Main frame of a one-handed bar clamp, with the fixed jaw and the pistol grip. Datum: x forward from the jaw pad's clamping face, y up from the bar's axis, z from the bar's middle plane.

- Bar: 22 × 8 mm, slides along x. A 5 mm stop pin across it must land on the rear wall at x = -139.3.
- Cross pins, 22 mm long and centred on z = 0: trigger pivot 8 mm at (-71, 43), brake fulcrum 8 mm at (-103, 28), release pin 4 mm at (-98.3, -26). A cover on the +z side holds the other half of each. Four thread-forming screws, 3.5 × 13 mm, hold the cover from the -z side at (-44, 18.5), (-89.5, 42.8), (-38.5, -18) and (-127, -29.5).
- Pivot load 2,800 N forward while squeezing; fulcrum load 2,500 N forward while holding.
- Four springs, 9 mm across and 14 mm long, push forward from (-101.5, 19), (-101, -16.2), (-128.8, 16.2) and (-127.7, -16.2). A light spring, 4.5 mm across and 8 mm long, pushes the release lever rearward from (-86.3, -31.7).
- Pad: snaps round a plate 34 mm wide and 3.8 mm thick, front at x = -5, y = 28 to 112. It carries 2,500 N, centred at y = 70.
- Trigger and release lever, 13 mm wide, pass down through the floor.
- Grip strap: TPE, 1.6 mm thick, moulded onto the grip's back from y = -134 to -53.
- 50,000 a year, for home workshops.

One moulding in PA6-GF30 replaces a frame, a jaw and a handle, which pays for its tool at 50,000 a year. It parts on the middle plane. The mechanism's pocket opens towards the cover, and slides form the bar slots, the floor window and the grip's hollow.

The jaw load tries to turn the bar in its slots, so the guides stand far apart: the front wall at x = -34 and a rib above the bar from x = -130. The slots leave 0.2 mm a side at their narrow ends and open outward with the draft.

The fulcrum's boss holds 6 mm of pin, so half the load gives 1,250 / (6 × 8) = 26 MPa. The pivot's boss holds 4.2 mm and sees about 42 MPa.

The jaw is 24 mm wide but cored from both sides to a 3.6 mm web with ribs. Behind the foot of the pad's plate, a cross rib and a strut carry thin work's load into the jaw. The far flank is 3.5 mm thick over its raised panel.

The model, in CadQuery:

```python
"""Housing."""

from math import acos, atan2, cos, degrees, hypot, pi, radians, remainder, sin, tan
import cadquery as cq

DRAFT, CORE_DRAFT = 1, 0.6
PLAY = 0.2
BAR_H, BAR_W, BAR_R = 22, 8, 1.5
HALF, ROOM, BOX_FRONT, NOSE_X = 13, 10.5, -30.5, -26
BOX = [(-137.5, 20.5, 5), (-142, -31, 5), (-131, -40, 5), (-39, -40, 5), (BOX_FRONT, -29.5, 5), (BOX_FRONT, 23.5, 5), (-74, 63, 6)]
COVER = [(-135.6, 19.4, 3), (-139.9, -30.2, 3), (-130.3, -38, 3), (-40, -38, 3), (-32.5, -28.8, 3), (-32.5, 22.6, 3), (-74.2, 60.5, 4)]
SHOULDER = [(-137, 19.5, 1), (-119, 27.5, 1), (-117, 33.5, 1), (-120.5, 32.8, 3)]
NOSE = [(-33, -18), (NOSE_X, -13, 2), (NOSE_X, 14.5, 2), (-33, 15.5)]
PANEL, PANEL_TOP = 14, 30.5
BAND, BAND_Y = 14.7, (-22, 13)
RAMP_X, RAMP_L, RAMPS, RAMP_DEPTH = -121, 12, 4, 1.2  # ramps and square lands take turns
RAMP_ROWS = [[(-125, -34), (-49, -34), (-42, -27), (-42, -24), (-125, -24)], [(-125, 15.5), (-42, 15.5), (-42, 18.5), (-49, 25.5), (-125, 25.5)]]
LABEL_AT, LABEL, MARK_DEPTH = (-77, -5), (58, 26), 0.3
LINE_ROWS, LINE_PITCH = [(-121, -5, 24), (-41, 0, 10)], 5
POCKET = [(-134, 18.5, 2), (-136.6, -12, 2), (-136.6, -30.5, 2), (-129.5, -36.7, 2), (-40.7, -36.7, 2), (-34, -28.3, 2), (-34, 21.9, 8), (-74.4, 58.5, 3)]
FRONT_GUIDE_X, REAR_GUIDE_X, NOSE_HOLLOW = -35, -129.5, (6.9, 10.3, -10, 11)
JAW_HALF, WEB_HALF, EDGE_R = 12, 1.8, 0.7
JAW = [(-7, 103), (-78, 58.5), (-78, 40), (-34, 20.5), (-7, 48.5)]
JAW_POCKETS = [[(-43, 76.5, 1), (-74, 57, 1), (-43, 29.5, 1)], [(-8, 98.3, 1), (-40.5, 78, 1), (-40.5, 27.5, 1), (-32, 27.5, 1), (-8, 52.5, 1)]]
WEB_HOLE, WEB_HOLE_D = (-48, 53), 2.5
FACE_X, FACE_T, FACE_HALF = 5, 3.8, 17
FACE = [(0, 28), (FACE_HALF, 28.4, 2), (FACE_HALF, 108, 2), (0, 115, 40)]  # half outlines run from the middle, round one side, to the middle
HEEL, HEEL_HALF, HEEL_WEB = (13, 30.2), 15, (38, 49)
JAW_STRUT = (38, 11.5)
STRUT_HALF = 10
PAD_T = 13.5
PAD_HALF = 20
GRIP_HALF, GRIP_R, GRIP_TOP, GRIP_FOOT, BEHIND = 12.5, 13.2, -39, -141, -150
NECK_AT, NECK_R, BACK_R, RAKE = (-139.6, -50.5), 14, 220, 21
BACK_AT = (NECK_AT[0] + (NECK_R + BACK_R) * cos(radians(RAKE)), NECK_AT[1] - (NECK_R + BACK_R) * sin(radians(RAKE)))
GRIP = [(BEHIND, GRIP_TOP), (BEHIND, GRIP_FOOT), (-120.5, GRIP_FOOT, 5), (-107, -108, 30), (-104.5, -94, 3), (-112, -89.5, 3), (-107.5, -69, 3), (-101.5, -66.5, 3), (-98.5, -47, 10), (-90, GRIP_TOP)]
GRIP_WALL, CHANNEL_Y = 4.2, (-138, -41.8)
WINDOW_X, WINDOW_Y, WINDOW_HALF = -121, (-44, -36.1), 7.1  # trigger and release pass through the floor here
GRIP_RIBS = [(-84, -123.5), (-122, -118)]  # height and front edge; the upper one stops the release
STRAP_T, STRAP_REACH, STRAP_Y = 1.6, 8, (-134, -53)
PIVOT, LEAN, STROKE = (-71, 43), 8, 19  # the stroke ends before the trigger meets the grip
CORE_T = 2
CORE_GAP = 9
CORE_BEND_R = 3
CORE_PLAY = 0.3
CORE_REAR, CORE_FRONT, CORE_WEB_TOP, CORE_FOOT = 2.5, 17.5, -60, -164
CORE_FLAT = CORE_FRONT - CORE_T - CORE_BEND_R
CORE_LEG = [(CORE_FLAT, CORE_FOOT), (CORE_FLAT, CORE_WEB_TOP), (CORE_FLAT, -14, 30), (6.5, 8, 8), (-7, 8, 8), (-10.8, -15, 12), (CORE_REAR, -57, 30), (CORE_REAR, CORE_FOOT, 2)]
PIVOT_D, FULCRUM_D, RELEASE_PIN_D, PIN_L, PIN_END_PLAY = 8, 8, 4, 22, 0.4  # dowels, ISO 8734 and ISO 2338, shut in by the cover
PIVOT_BOSS_D, FULCRUM_BOSS_D, RELEASE_BOSS_D = 20, 16, 12
PLATE_T = 4
SLOT_H = 22.15
COCK = degrees(acos(BAR_H / hypot(SLOT_H, PLATE_T)) - atan2(PLATE_T, SLOT_H))  # tilt at which a slot bites the bar
DRIVE_HEAD, BRAKE_HEAD = 7, 4.5  # half widths
FULCRUM, NOSE_Y = (-103, 28), 29
DRIVE_STOP_Y, PARK = -12, 0.7  # a stop parks the drive pair partly cocked, so that it bites early in the stroke
SPRING_D = 9
SPRING_L = 14
DRIVE_SPRING_Y, BRAKE_SPRING_Y = (19, -16.2), (16.2, -16.2)
RELEASE_AT = (-98.3, -26)
RELEASE_HALF = 6.5
LIGHT_AT = (-94.3, -31.7)
LIGHT_D = 4.5
LIGHT_L = 8
SEAT_T, SEAT_ABOVE, SEAT_BELOW = 2, (11.6, 23.4), (-20.6, -11.6)  # the plate springs' seats
RAIL_L, RAIL_Y, RAIL_REACH = 7, 3.5, 3  # two rails on each flank cradle a spring
BAR_GUIDE, FULCRUM_RIB = (-136, -130, 10.5, 14), (-97, -75, 26, 30)
TRIGGER_STOP = (CORE_FRONT - 0.05, CORE_FRONT + 9, -79, -76)
CAGE_X, CAGE_Y = -90.6, (-37.5, -27)  # round the light spring; its front stops the trigger, its rear the release
SCREWS = [(-44, 18.5), (-89.5, 42.8), (-38.5, -18), (-127, -29.5)]
SCREW_D = 3.5
SCREW_HEAD_D = 6.6
SCREW_SEAT = -2.5
HOUSING_BOSS_D = 10.6


def outline(corners):
    """A polygon through corners (x, y), rounded where they are (x, y, radius)."""
    face = cq.Face.makeFromWires(cq.Wire.makePolygon([cq.Vector(*c[:2]) for c in corners], close=True))
    for x, y, radius in (c for c in corners if len(c) == 3):
        corner = min(face.Vertices(), key=lambda v: (v.Center() - cq.Vector(x, y)).Length)
        face = face.fillet2D(radius, [corner])
    return face.outerWire()


def both_sides(half):
    """The corners of a symmetric outline from those of its right half."""
    return half + [(-c[0], *c[1:]) for c in half[-2:0:-1]]


def grown(corners, by):
    """The corners, counterclockwise, of an outline that lies outside this one by so much."""
    moved = []
    for i, (x, y, *radius) in enumerate(corners):
        (x0, y0), (x1, y1) = corners[i - 1][:2], corners[(i + 1) % len(corners)][:2]
        heading = atan2(y - y0, x - x0)
        turn = remainder(atan2(y1 - y, x1 - x) - heading, 2 * pi)
        reach, middle = by / cos(turn / 2), heading + turn / 2
        moved.append((x + reach * sin(middle), y - reach * cos(middle), *(r + (by if turn > 0 else -by) for r in radius)))
    return moved


def drafted(corners, z0, z1, angle=DRAFT, edge=0):
    """A prism of the outline from z0 to z1, toward which it narrows by the draft; edge rounds its rim there."""
    rim = grown(corners, -abs(z1 - z0) * tan(radians(angle)))
    wires = [outline(c).moved(cq.Location((0, 0, z))) for c, z in ((corners, z0), (rim, z1))]
    prism = cq.Workplane(obj=cq.Solid.makeLoft(wires, True))
    return prism.faces(">Z" if z1 > z0 else "<Z").edges().fillet(edge) if edge else prism


def slab(corners, half, angle=DRAFT, edge=0):
    """A prism that is drafted both ways from the middle plane."""
    return drafted(corners, 0, half, angle, edge).union(drafted(corners, 0, -half, angle, edge))


def drafted_disc(at, d, z0, z1):
    """A round boss or room that narrows upward from z0 to z1."""
    height = z1 - z0
    return cq.Workplane(obj=cq.Solid.makeCone(d / 2, d / 2 - height * tan(radians(DRAFT)), height, cq.Vector(*at, z0)))


def strip(x0, x1, y0, y1, r=0.6):
    return [(x0, y0, r), (x1, y0, r), (x1, y1, r), (x0, y1, r)]


def turned(body, at, angle):
    """The body turned about Z and carried from the origin to a place."""
    return body.rotate((0, 0, 0), (0, 0, 1), angle).translate((*at, 0))


def along_bar(body, x=0, way=1):
    """The body carried to a place on the bar's axis, where its Z looks forward (1) or rearward (-1), with Y up."""
    return body.rotate((0, 0, 0), (0, 1, 0), 90 * way).translate((x, 0, 0))


def side_core(corners, x, way=1, length=130):
    """A room that begins at x with this section and widens along the bar."""
    wide = grown(corners, length * tan(radians(CORE_DRAFT)))
    return along_bar(drafted(wide, length, 0, CORE_DRAFT), x, way)


def bar_slot(play=PLAY):
    return strip(-BAR_W / 2 - play, BAR_W / 2 + play, -BAR_H / 2 - play, BAR_H / 2 + play, BAR_R + play / 2)


def stroke_stop(rear, foot, top):
    """The corners of a rib whose front lies along the trigger core at the end of the stroke."""
    swing = radians(STROKE - LEAN)
    front = [(PIVOT[0] + CORE_REAR / cos(swing) - (PIVOT[1] - y) * tan(swing), y, 0.6) for y in (foot, top)]
    return [(rear, foot, 0.3), *front, (rear, top, 0.3)]


def plate_x(pair, y, depth=0):
    """Where a pair of plates lies at this height, so many plates behind its front."""
    x, at, tilt = pair
    return x + (at - y) * tan(radians(tilt)) - depth * PLATE_T / cos(radians(tilt))


DRIVE = (turned(cq.Workplane(obj=outline(CORE_LEG)), PIVOT, LEAN).val().BoundingBox().xmin, NOSE_Y, PARK)
BRAKE = (FULCRUM[0] - FULCRUM_D / 2 / cos(radians(COCK)), FULCRUM[1], COCK)
SPRING_SEATS = [(plate_x(pair, y + SPRING_D / 2, 2) - SPRING_L, y) for pair, heights in ((DRIVE, DRIVE_SPRING_Y), (BRAKE, BRAKE_SPRING_Y)) for y in heights]


def around(center, radius, angle):
    """The point of a circle at this angle."""
    return (center[0] + radius * cos(radians(angle)), center[1] + radius * sin(radians(angle)))


def grip_round(inset, reach=60):
    """The grip's round back, less inset, with flanks that open toward the front."""
    r = GRIP_R - inset
    flare = r + reach * tan(radians(DRAFT))
    start = around(NECK_AT, NECK_R, 60)
    path = (
        cq.Workplane()
        .moveTo(*start)
        .threePointArc(around(NECK_AT, NECK_R, 20), around(NECK_AT, NECK_R, -RAKE))
        .threePointArc(around(BACK_AT, BACK_R, 175), around(BACK_AT, BACK_R, 187))
        .wire()
    )
    section = cq.Plane(origin=(*start, 0), xDir=(*around((0, 0), 1, 60), 0), normal=(*around((0, 0), 1, -30), 0))
    return (
        cq.Workplane(section)
        .moveTo(GRIP_R, r)
        .threePointArc((inset, 0), (GRIP_R, -r))
        .lineTo(reach, -flare)
        .lineTo(reach, flare)
        .close()
        .sweep(path, transition="transformed")
    )


def grip_solid():
    return (
        slab(GRIP, GRIP_HALF)
        .faces("|Z")
        .edges()
        .filter(lambda e: e.Center().y < GRIP_TOP - 1 and e.Center().x > BEHIND + 1)
        .fillet(2)
        .intersect(grip_round(0))
        .edges()
        .filter(lambda e: e.BoundingBox().ymax < GRIP_FOOT + 1 and e.Center().x < BACK_AT[0] - BACK_R + GRIP_R / 2)
        .fillet(1.9)
    )


def grip_channel(inset=GRIP_WALL):
    """The hollow of the grip, open to the front."""
    return side_core(strip(-HALF, HALF, *CHANNEL_Y), BEHIND, 1, 180).intersect(grip_round(inset, 170))


def strap_zone(inset):
    """The side view of the strap's step, less inset."""
    low, high = STRAP_Y[0] + inset, STRAP_Y[1] - inset
    return (
        cq.Sketch()
        .polygon([(-160, low), (-100, low), (-100, high), (-160, high), (-160, low)])
        .push([BACK_AT])
        .circle(BACK_R - STRAP_REACH + inset, mode="s")
        .reset()
        .vertices("not <X")
        .fillet(3 - inset)
    )


def strap_bed():
    """The step in the grip's back that the strap fills."""
    return (
        cq.Workplane()
        .placeSketch(strap_zone(0).moved(cq.Location((0, 0, HALF))), strap_zone(HALF * tan(radians(2))))
        .loft(ruled=True)
        .mirror("XY", union=True)
        .cut(grip_round(STRAP_T))
    )


def face_plate(angle, length):
    """The plate that carries a pad, on the front side of X = 0, and the strut behind its foot."""
    (x, y), root, (low, high) = HEEL, FACE_X + 2, HEEL_WEB
    end = around(HEEL, length, angle)
    face = cq.Workplane(obj=outline(both_sides(FACE))).toPending().extrude(PAD_T)
    return (
        along_bar(face)
        .intersect(slab(strip(FACE_X, FACE_X + FACE_T, 0, 130), PAD_HALF, CORE_DRAFT))
        .union(slab(strip(root, x + 1, y - FACE_T / 2, y + FACE_T / 2), HEEL_HALF, CORE_DRAFT))
        .union(turned(slab(strip(-0.7, length, -WEB_HALF, WEB_HALF), STRUT_HALF, CORE_DRAFT), HEEL, angle))
        .union(slab([(root, y), HEEL, end, (end[0], low), (root, high)], WEB_HALF))
    )


def side_panel(corners, z0):
    """A flank of the box: gable, raised panel with two rows of ramps, and band with label field."""
    ramps = cq.Workplane("XZ")
    for x in (RAMP_X + 2 * k * RAMP_L for k in range(RAMPS)):
        ramps = ramps.polyline([(x, PANEL), (x + RAMP_L, PANEL - RAMP_DEPTH), (x + RAMP_L, PANEL)]).close()
    ramps = ramps.extrude(50, both=True)
    rows = cq.Workplane()
    for row in RAMP_ROWS:
        rows = rows.polyline(row).close()
    rows = rows.extrude(BAND)

    low, high = BAND_Y
    above = (
        cq.Workplane("YZ")
        .polyline([(-50, PANEL), (low - 0.7, PANEL), (low, BAND), (high, BAND), (high + 0.7, PANEL), (PANEL_TOP - 1, PANEL), (PANEL_TOP, HALF),
                   (70, HALF), (70, 20), (-50, 20)])
        .close()
        .extrude(-150)
    )
    label = cq.Workplane(origin=(*LABEL_AT, BAND)).rect(*LABEL).extrude(-MARK_DEPTH).edges("|Z").fillet(1)
    panel = drafted(corners, z0, BAND).cut(above).cut(rows.intersect(ramps)).cut(label)
    for x, y, length in LINE_ROWS:
        places = [(x, y + k * LINE_PITCH) for k in (-1, 0, 1)]
        panel = panel.cut(cq.Workplane(origin=(0, 0, BAND)).pushPoints(places).rect(length, 1).extrude(-MARK_DEPTH))
    return panel


def add_fittings(body):
    """Spring cradles, pin bosses and the drive plates' stop on the inside of the flank."""
    root, legs, stop = -ROOM - 0.5, CORE_GAP / 2 + CORE_T + CORE_PLAY, plate_x(DRIVE, DRIVE_STOP_Y - 2)
    within = grown(POCKET, 0.5)  # bosses join the housing's wall
    for x, y in SPRING_SEATS:
        room = cq.Workplane("YZ", origin=(x - 1, y, 0)).circle(SPRING_D / 2 + 0.3).extrude(SPRING_L)
        for rail in (y - RAIL_Y, y + RAIL_Y):
            body = body.union(drafted(strip(x - 0.5, x + RAIL_L, rail - 1, rail + 1), root, -RAIL_REACH).cut(room))
    body = body.union(drafted(strip(*FULCRUM_RIB), root, -DRIVE_HEAD - 0.6))
    for at, pin, boss, reach in ((PIVOT, PIVOT_D, PIVOT_BOSS_D, legs), (FULCRUM, FULCRUM_D, FULCRUM_BOSS_D, BRAKE_HEAD + 0.5),
                                 (RELEASE_AT, RELEASE_PIN_D, RELEASE_BOSS_D, RELEASE_HALF + PLAY)):
        body = body.union(drafted_disc(at, boss, root, -reach).intersect(drafted(within, root, -reach)))
        body = body.cut(cq.Workplane(origin=(*at, 0)).circle((pin + PLAY) / 2).extrude(-PIN_L / 2 - PIN_END_PLAY))
    return body.union(drafted(strip(stop, stop + 2.5, DRIVE_STOP_Y - 2, DRIVE_STOP_Y + 2), root, -legs - 0.3))


def front_cores():
    """The bar's front slot, two hollows in the nose, and the window in the floor."""
    hollow = side_core(strip(*NOSE_HOLLOW), BOX_FRONT)
    return [side_core(bar_slot(), FRONT_GUIDE_X), side_core(strip(-WINDOW_HALF, WINDOW_HALF, *WINDOW_Y), WINDOW_X, 1, 160), hollow, hollow.mirror("XY")]


def rear_core():
    """The bar's rear slot."""
    return side_core(bar_slot(), REAR_GUIDE_X, -1)


def add_cage(body):
    """The light spring's seat, roof and floor, and a rib behind it."""
    (x, y), half = LIGHT_AT, LIGHT_D / 2 + 0.3
    notch = [(CAGE_X, y + half), (x + LIGHT_L, y + half, 0.3), (x + LIGHT_L, y - half, 0.3), (CAGE_X, y - half)]
    return (
        body
        .union(drafted(stroke_stop(CAGE_X, *CAGE_Y) + notch, -ROOM - 0.5, LIGHT_D / 2, CORE_DRAFT))
        .union(drafted(strip(CAGE_X + 0.4, CAGE_X + 2.4, y - half - 1, y + half + 1), -ROOM - 0.5, -half))
    )


# jaw
housing = slab(JAW, JAW_HALF, edge=EDGE_R)
for pocket in JAW_POCKETS:
    for side in (1, -1):
        housing = housing.cut(drafted(pocket, side * JAW_HALF, side * WEB_HALF, edge=EDGE_R))
housing = housing.cut(cq.Workplane(origin=(*WEB_HOLE, 0)).circle(WEB_HOLE_D / 2).extrude(JAW_HALF, both=True))
housing = housing.union(face_plate(*JAW_STRUT).mirror("YZ"))

# grip
channel = grip_channel()
for y, front in GRIP_RIBS:
    channel = channel.cut(along_bar(drafted(strip(-HALF, HALF, y - 1.5, y + 1.5), BEHIND, front, CORE_DRAFT)))
housing = housing.union(grip_solid().cut(strap_bed()).cut(channel))

# box
housing = (
    housing
    .union(drafted(BOX, 0, HALF, edge=1.2))
    .union(drafted(BOX, 0, -HALF, edge=3))
    .union(slab(NOSE, HALF - 0.4, edge=EDGE_R))
    .union(slab(SHOULDER, HALF - 1))
    .union(side_panel(grown(BOX, -3.5), ROOM + 1).mirror("XY"))
    .cut(drafted(POCKET, ROOM, -ROOM, edge=1))
    .cut(drafted(grown(COVER, 0.05), HALF, ROOM))
)

# ribs and bosses inside
for x, y in SPRING_SEATS:
    seat = strip(x - SEAT_T, x, *(SEAT_ABOVE if y > 0 else SEAT_BELOW))
    housing = housing.union(drafted(seat, -ROOM - 0.5, SPRING_D / 2, CORE_DRAFT))
housing = housing.union(drafted(strip(*BAR_GUIDE), -ROOM - 0.5, RELEASE_HALF, CORE_DRAFT))
housing = housing.union(turned(drafted(strip(*TRIGGER_STOP), -ROOM - 0.5, RELEASE_HALF, CORE_DRAFT), PIVOT, LEAN))
for at in SCREWS:
    housing = housing.union(drafted_disc(at, HOUSING_BOSS_D, -ROOM - 0.5, 0))
housing = add_cage(add_fittings(housing))

# screw holes, and the slots and hollows along the bar
for at in SCREWS:
    housing = housing.cut(drafted_disc(at, SCREW_HEAD_D + 1, -BAND, SCREW_SEAT))
housing = housing.cut(cq.Workplane().pushPoints(SCREWS).circle(SCREW_D / 2 + PLAY).extrude(3, both=True))
for core in [*front_cores(), rear_core()]:
    housing = housing.cut(core)

result = housing
```
